Each side brush of a pavement sweeper is carried by two equal, parallel arms, one above the other, so that it stays level as it rises and falls. Design the arm.

- Pins: 10 mm, 240 mm apart, parallel and level.
- At each end the pin crosses a steel clevis, 43 mm wide inside, whose closed back is 25 mm from the pin.
- The pins turn in bought plastic bushes, 12 mm outside and 7 long overall, with a flange 18 mm across and 1 mm thick. One goes in from each side.
- Swing: from 27° below level to 7° above.
- Load: 50 N m of sideways bending at the pin, when the brush is jammed against a post.
- Close to the ground, in wet dirt.
- Quantity: 400 a year.

Sideways bending calls for width, and the clevis gives 43 mm. I use cold-formed S235 tube, 40 × 30 × 3, laid with its 40 mm across. With a 1 mm bush flange on each side it fills 42 mm and keeps 0.5 mm of play a side.

The tube is sawn to 270 mm, 15 mm beyond each pin. Its end corners then swing on a radius of 21 mm and clear the clevis's back, 25 mm away, at any angle.

Each pin hole is 12 mm, reamed through both walls in line, so that the two bushes share one axis. At that section the tube still has about 2,400 mm³ of bending modulus, and 50 N m gives 21 MPa. A flat bar of the same weight would twist far more; the closed tube holds the brush upright. Sawing, drilling and reaming are all the work there is, followed by powder coating with the pin holes plugged: a coat of 0.08 mm would narrow them to 11.84 mm and keep the bushes out.

The part in build123d (millimetres):

```python
"""Brush link, drawn standing on end about its middle: its length lies along z, its pins along x."""

from functools import cache
from build123d import *

LINK_L = 240
LINK_W = 40
LINK_H = 30
LINK_WALL = 3
PIN_D = 10


def holes(points, diameter, plane=Plane.XY, reach=15):
    """Holes square to a plane, as far as reach to each side of it."""
    add([Solid.make_cylinder(diameter / 2, 2 * reach, Plane(plane.from_local_coords((u, v, -reach)), plane.x_dir, plane.z_dir)) for u, v in points], mode=Mode.SUBTRACT)


def at_x(x):
    """The plane square to the x axis at that x: its points are (y, z)."""
    return Plane.YZ.offset(x)


def box_section(wide, high, wall):
    """The section of a cold-formed hollow tube, EN 10219."""
    with BuildSketch() as section:
        RectangleRounded(wide, high, 2 * wall)
        RectangleRounded(wide - 2 * wall, high - 2 * wall, wall, mode=Mode.SUBTRACT)
    return section.sketch


@cache
def make_brush_link():
    with BuildPart() as link:
        extrude(box_section(LINK_W, LINK_H, LINK_WALL), amount=LINK_L / 2 + 15, both=True)
        holes([(0, s * LINK_L / 2) for s in (1, -1)], PIN_D + 2, at_x(0), LINK_W)
    return link.part


result = make_brush_link()
```
